Inside a band saw's welded steel base, coolant and hydraulic oil stand side by side. This part keeps them apart, yet lets hoses and cables cross.

Measure y from the base's rear face and z from the ground. The space is bounded by the rear wall at y = 5, the front wall at y = 495, the floor at z = 64 and the deck's underside at z = 415. The deck rests on the part.

- Coolant side: 16 litres in a sump 355 mm wide; a pump shelf with its top at z = 206; a chip tray's ledge from y = 296 on, at z = 300.
- Oil side: oil up to z = 168; the tank's top at z = 181; a baffle at y = 235.

Hoses and cables cross between y = 35 and 245, z = 300 and 385. Their jackets must not be cut.

With one side empty, the oil pushes with 0.5 x 870 x 9.81 x 0.104² x 0.49 = 23 N. Yearly number: 400.

A full plate from floor to deck, 490 x 351 x 5 mm, separates the two liquids. It is laser cut from S235 like the base around it, so that its edges can be welded tight. A push of 23 N is nothing to such a plate.

The only opening is high up, 260 x 145 mm, from y = 30 to 290 and z = 250 to 395. It takes in the whole field where hoses and cables cross.

Its lower edge decides whether coolant can get across. Sixteen litres stand 16,000,000 / (355 x 490) = 92 mm deep, so their surface is at z = 156. The opening starts 94 mm higher, and 69 mm above the oil tank's top. Towards the front its rounded rim ends 5 mm before the chip tray's ledge, so the plate is whole beside the tray, where coolant falls.

The opening's corners have a radius of 20 mm, which leaves no sharp corner for a hose to lie in. That does nothing for its rims: the laser leaves them square and sharp on both faces, 5 mm from the nearest hoses and cables, where they could cut a jacket that rubs there. So after cutting, both rims are rounded to 1 mm all the way round.

CAD program (CadQuery, mm):

```python
"""Partition."""

import cadquery as cq

BASE_D = 500
WALL = 5
FOOT = 60
FLOOR_T, DECK_T = 4, 10
DECK_Z = 425
INNER_Y = BASE_D - WALL
FLOOR_Z, UNDER_DECK = FOOT + FLOOR_T, DECK_Z - DECK_T

# for hoses and cables
window = (
    cq.Workplane("YZ")
    .center((30 + 290) / 2, (250 + 395) / 2)
    .rect(290 - 30, 395 - 250)
    .extrude(WALL)
    .edges("|X")
    .fillet(20)
)

result = (
    cq.Workplane("XY", origin=(0, WALL, FLOOR_Z))
    .box(WALL, INNER_Y - WALL, UNDER_DECK - FLOOR_Z, centered=False)
    .cut(window)
    .faces("|X")
    .edges("not(<Y or >Y or <Z or >Z)")  # the window's rims on both faces
    .fillet(1)  # keeps them from cutting a jacket
)
```
